A fishing reel's bail is held open or shut by a compression spring that swings over dead centre, and this small strut keeps the spring straight and passes its push to the bail. The bail's lever has a hole 2.3 mm across and 2 mm deep, 4.9 mm from its pivot, whose mouth lies 2.3 mm to the side of the spring's axis; the spring's other end rests on a fork with a 2.5 mm slot, 18.6 mm from the same pivot, so the distance from hole to fork varies between 13.7 and 19.6 mm. The spring is 3.9 mm outside and 2.6 mm inside and pushes with up to 28 N; 100,000 struts a year, greased, under a cover.

The strut needs a rod for the spring, a collar to push on and a peg square to both. Die-cast zinc gives all three at once, parted along the rod, and tumbling takes off the flash.

The rod tapers from 2.1 to 1.8 mm, so it is free in the spring and in the fork's slot. It reaches 20.4 mm from the peg's axis: at the longest distance, 19.6 mm, its rounded tip is still 0.8 mm inside the fork. A 3.6 mm collar takes the spring's end.

The peg is 2.2 mm thick and 4.15 mm long, which leaves 0.15 mm at the bottom of the hole. As the push acts 2.3 mm from the hole's mouth, the peg bends there: 28 × 2.3 / 1.05 mm³ = 61 MPa, well within zinc's strength.

CAD program (FreeCAD, mm):

```python
"""Spring guide."""

import math

import FreeCAD as App
import Part
from FreeCAD import Vector

HUB_Z = 31.3
SPRING_Z = -29
GUIDE_HEAD = 1.5
GUIDE_LENGTH = 20.4
GUIDE_PEG_D = 2.2
PIN_DEPTH = 2
TIP_FILLET = 0.5


def make_spring_guide():
    # Tip fillet, tangent to the end face and to the tapered shaft
    taper = math.atan2(1.05 - 0.9, GUIDE_LENGTH - GUIDE_HEAD)
    center = Vector(
        GUIDE_LENGTH - TIP_FILLET,
        0.9 + TIP_FILLET * math.tan(taper) - TIP_FILLET / math.cos(taper),
        0,
    )

    def on_fillet(angle):
        return center + Vector(math.cos(angle), math.sin(angle), 0) * TIP_FILLET

    end_angle = math.pi / 2 - taper
    tip_start = on_fillet(0)
    tip_end = on_fillet(end_angle)
    tip = Part.Arc(tip_start, on_fillet(end_angle / 2), tip_end).toShape()

    outline = Part.makePolygon([
        tip_end,
        Vector(GUIDE_HEAD, 1.05, 0),
        Vector(GUIDE_HEAD, 1.8, 0),
        Vector(GUIDE_HEAD - 0.75, 1.8, 0),
        Vector(GUIDE_HEAD - 0.75, 1.4, 0),
        Vector(-1.3, 1.2, 0),
        Vector(-1.3, 0, 0),
        Vector(GUIDE_LENGTH, 0, 0),
        tip_start,
    ])
    profile = Part.Face(Part.Wire([tip] + outline.Edges))
    guide = profile.revolve(Vector(0, 0, 0), Vector(1, 0, 0), 360)
    peg = Part.makeCylinder(
        GUIDE_PEG_D / 2,
        SPRING_Z + HUB_Z + PIN_DEPTH - 0.15,
        Vector(0, 0, 0),
        Vector(0, 0, -1),
    )
    return guide.fuse(peg)


result = make_spring_guide()
Part.show(result)
```
